A cable chain beside our robot track runs over plastic support rollers, and this piece is what a roller turns on. The roller is 218 mm long with a 20.5 mm bore, and must spin freely. At one end stands a flat post, 10 mm thick, welded to the track. At the other end is a short guide post, also 10 mm thick, which nothing else holds up. Each post has an 11 mm hole and is fastened by an M10 × 25 screw from outside. The chain puts about 70 N on the roller's middle, and the guide post weighs 4 N. Speed is low and the hall has coolant mist. Plan on 160 a year.

Because the outer post hangs on this axle, the axle is a cantilever and also the spacer between the posts. I make it 219 mm long, 1 mm more than the roller, so that tightening the screws clamps post to axle and never pinches the roller.

The diameter is 20 mm, half a millimetre under the bore. At the fixed post the moment is 70 × 0.11 + 4 × 0.22 = 8.6 N m, which is 12 MPa even where the thread hollows the bar. So plain S235 is enough. The end face, 19 mm inside its chamfer, also gives the screw a broad seat against tilting.

Each end has an M10 thread 20 mm deep. The screw enters 15 mm after passing the post, and can't bottom.

I use bright bar as drawn: the lathe only faces it, chamfers both ends 0.5 mm and taps them. It stays bare, and is oiled against the mist.

The part in build123d (millimetres):

```python
"""Roller axle."""

from itertools import accumulate
from build123d import *

PITCH = {3: 0.5, 4: 0.7, 5: 0.8, 6: 1, 8: 1.25, 10: 1.5, 12: 1.75, 16: 2, 20: 2.5, 24: 3}
TAP_DRILL = {3: 2.5, 4: 3.3, 5: 4.2, 6: 5, 8: 6.8, 10: 8.5, 12: 10.2, 16: 14, 20: 17.5, 24: 21}
RUN_OUT = 2.5  # pitches of drilled hole under a blind thread
LEAD_IN = 0.5
ROLLER_L = 218
AXLE_D = 20
X, Y, Z = Vector(1, 0, 0), Vector(0, 1, 0), Vector(0, 0, 1)
DOWN = (Align.CENTER, Align.CENTER, Align.MAX)
CUT = Mode.SUBTRACT


def facing(point, way):
    """The plane through point that looks along way."""
    across = Y if abs(way.X) > 0.5 else X
    return Plane(Vector(point), x_dir=across - way * across.dot(way), z_dir=way)


def holes(points, way, d, depth):
    """Plain holes in a face that looks along way."""
    with Locations(*[facing(p, way) for p in points]):
        Cylinder(d / 2, depth, align=DOWN, mode=CUT)


def tapped(points, way, d, depth):
    """Blind threads, with the drilled run-out under them."""
    holes(points, way, d, depth)
    holes(points, way, TAP_DRILL[d], depth + RUN_OUT * PITCH[d])


def turned(profile, mode=Mode.ADD, at=Plane.XY):
    """Revolves (radius, z) points about the plane's z."""
    with BuildSketch(Plane(at.origin, x_dir=at.x_dir, z_dir=-at.y_dir), mode=Mode.PRIVATE) as half:
        Polygon(*profile, align=None)
    revolve(half.sketch, Axis(at.origin, at.z_dir), mode=mode)


def stepped(steps, start=0, bore=0, edge=LEAD_IN):
    """The profile of a shaft of (diameter, length) steps along z, with chamfered ends."""
    zs = list(accumulate((length for _, length in steps), initial=start))
    side = [p for (d, _), a, b in zip(steps, zs, zs[1:]) for p in ((d / 2, a), (d / 2, b))]
    (r0, z0), (r1, z1) = side[0], side[-1]
    return [(bore / 2, z0), (r0 - edge, z0), (r0, z0 + edge), *side[1:-1], (r1, z1 - edge), (r1 - edge, z1), (bore / 2, z1)]


AXLE_L = ROLLER_L + 1

with BuildPart() as axle:
    turned(stepped([(AXLE_D, AXLE_L)]))
    tapped([(0, 0, AXLE_L)], Z, 10, 20)
    tapped([(0, 0, 0)], -Z, 10, 20)

result = axle.part
```
